The memory card of a motor drive stands in a slot under a small plastic cover that service staff take off now and then. Design the seal under that cover, for IP65. All positions are from the middle of the pad it lies on.
- Pad: flat metal, 15 x 35 mm, corners R2.5, with a round lobe for a screw at (8.5, 11.5) and at (-8.5, -11.5).
- Card slot in the pad: 6.5 x 28.5 mm, centred. The hollow in the cover above is 7.8 x 28.8 mm.
- The cover stands on a collar of 2.8 mm radius at each screw, which fixes the gap at 1.0 mm.
- Only two screws press the cover down, and it is moulded plastic.
- It must seal again after the cover has been off.
- 5,000 a year.

With two screws at opposite corners and a plastic cover, the seal has to be soft, or the free corners lift. Closed-cell silicone sponge 1.5 mm thick, squeezed to 1.0 mm by the collars, presses lightly and recovers when the cover comes off.

The outline is the pad's plain rectangle, 15 x 35 mm with R2.5 corners. It leaves out the lobes, so both screws lie outside the sealed area and need no seal of their own.

The slot is cut to 6.5 x 28.5 mm, level with the metal, so the card passes without rubbing on sponge. Where the collars reach in, the edge is notched to their radius. There the sponge is 2.45 mm wide, and 1.8 mm of it lies under the cover's rim. That is the narrowest part of the seal. A steel-rule die cuts it in one stroke.

The model, in build123d:

```python
"""Card gasket. The middle of the pad is at x = 163, y = 0, and its face is z = 0."""

from math import radians, tan
from build123d import *

SIDES = (1, -1)
CUT = Mode.SUBTRACT
BASE = (Align.CENTER, Align.CENTER, Align.MIN)
COVER_GASKET_T = 1.5
COLLAR_R = 2.8
CARD_X = 163
PAD_L = 15
PAD_W = 35
CARD_SCREWS = [(CARD_X + s * 8.5, s * 11.5) for s in SIDES]
CARD_SLOT = (6.5, 28.5)


def lean(height, angle):
    return height * tan(radians(angle))


def block(xs, ys, zs, r=0, taper=0, plane=Plane.XY, mode=Mode.ADD, edge=0, finish=fillet):
    """A block with corners of radius r. It has its size at zs[0]; its sides lean in by taper toward zs[1], where edge is rounded or chamfered."""
    length, width, height = abs(xs[1] - xs[0]), abs(ys[1] - ys[0]), zs[1] - zs[0]
    seat = Plane(plane.from_local_coords((sum(xs) / 2, sum(ys) / 2, zs[0])), plane.x_dir, plane.z_dir * height)
    with BuildPart() as prism:
        with BuildSketch():
            if r:
                RectangleRounded(length, width, r)
            else:
                Rectangle(length, width)
        extrude(amount=abs(height))
        if taper:
            draft(prism.faces().filter_by(Plane.XY, reverse=True), Plane.XY, taper)
        if edge:
            finish(prism.edges().group_by(Axis.Z)[-1], edge)
    return add(seat * prism.part, mode=mode)


def boss(places, r, zs, taper=0, plane=Plane.XY, mode=Mode.ADD, edge=0, finish=fillet):
    """Round bosses or holes, of radius r at zs[0], that narrow by taper toward zs[1], where edge is rounded or chamfered."""
    height = zs[1] - zs[0]
    with BuildPart() as one:
        if taper:
            Cone(r, r - lean(abs(height), taper), abs(height), align=BASE)
        else:
            Cylinder(r, abs(height), align=BASE)
        if edge:
            finish(one.edges().sort_by(Axis.Z)[-1], edge)
    return add([Plane(plane.from_local_coords((*at, zs[0])), plane.x_dir, plane.z_dir * height) * one.part for at in places], mode=mode)


def about(middle, size):
    return middle - size / 2, middle + size / 2


def both(half):
    return -half, half


with BuildPart() as gasket:
    block(about(CARD_X, PAD_L), both(PAD_W / 2), (0, COVER_GASKET_T), 2.5)
    block(about(CARD_X, CARD_SLOT[0]), both(CARD_SLOT[1] / 2), (0, COVER_GASKET_T), 1.5, mode=CUT)
    boss(CARD_SCREWS, COLLAR_R, (0, COVER_GASKET_T), mode=CUT)

result = gasket.part
```
